- Job: the swivel pin of a toy robot's trailing caster. It is fixed in the fork and turns in the chassis.
- Datum: underside of the fork's bridge, up is positive.
- Acetal fork: bore 4.92 mm from 0 to 7.
- Steel washer, 5.3 bore, from 7 to 8.
- ABS chassis socket from 8 to 38, bore 5.25 at the bottom and about 5.9 at the top. The space above it is free for at least 5 mm.
- The caster's wheel passes 3 mm below the datum.
- Load: up to 15 N upward from the floor, 6 mm off the axis, with 7.5 N sideways at floor level, 31 mm below the datum.
- The caster must stay in when the robot is lifted, and swivel freely.
- Indoors, greased, now and then a damp floor.
- 20,000 a year.

The stem has to be tight in the fork, loose in the chassis and unable to fall out. A 5 mm shank does the first two: 0.08 mm of press in the acetal, helped by a knurl over the gripped length, and at least 0.25 mm of play in the socket.

Bending is greatest where the stem enters the socket, 39 mm above the floor. There 7.5 N × 39 mm and 15 N × 6 mm combine to about 306 N mm, or 25 MPa in a 5 mm section, which soft C10C carries easily.

An 8 mm head, 1.5 mm thick, bears under the fork's bridge and leaves about 1.6 mm to the wheel. At the top a groove of 4 mm diameter takes a standard E-clip, 0.45 mm above the socket, so the swivel never binds endways. A headed wire blank gives head and shank in one blow; knurl and groove are rolled, and zinc keeps off rust.

CAD program (CadQuery, mm):

```python
"""Caster stem. z = 0 under the fork's bridge; knurled where the fork grips it, from 0 to 7, which is drawn plain."""

import cadquery as cq

CASTER_SOCKET = 69
FORK_UNDER = 31
STEM_D = 5
STEM_HEAD = (8, 1.5)
STEM_CLIP = (4, 9, 0.7)
STEM_GROOVE = [CASTER_SOCKET - FORK_UNDER + z for z in (0.45, STEM_CLIP[2] + 0.5)]


def turned(*outline):
    """A closed outline of (radius, z) turned about Z."""
    return cq.Workplane("XZ").polyline(outline).close().revolve(360, (0, 0, 0), (0, 1, 0))


def clip_groove(d, z0, z1):
    return turned((d / 2, z0), (d, z0), (d, z1), (d / 2, z1))


def stem_outline():
    head, top = STEM_HEAD, CASTER_SOCKET + 3 - FORK_UNDER
    return [
        (0, -head[1]),
        (head[0] / 2 - 0.4, -head[1]),
        (head[0] / 2, 0.4 - head[1]),
        (head[0] / 2, 0),
        (STEM_D / 2, 0),
        (STEM_D / 2, top - 0.5),
        (STEM_D / 2 - 0.5, top),
        (0, top),
    ]


stem = turned(*stem_outline()).cut(clip_groove(STEM_CLIP[0], *STEM_GROOVE))

result = stem
```
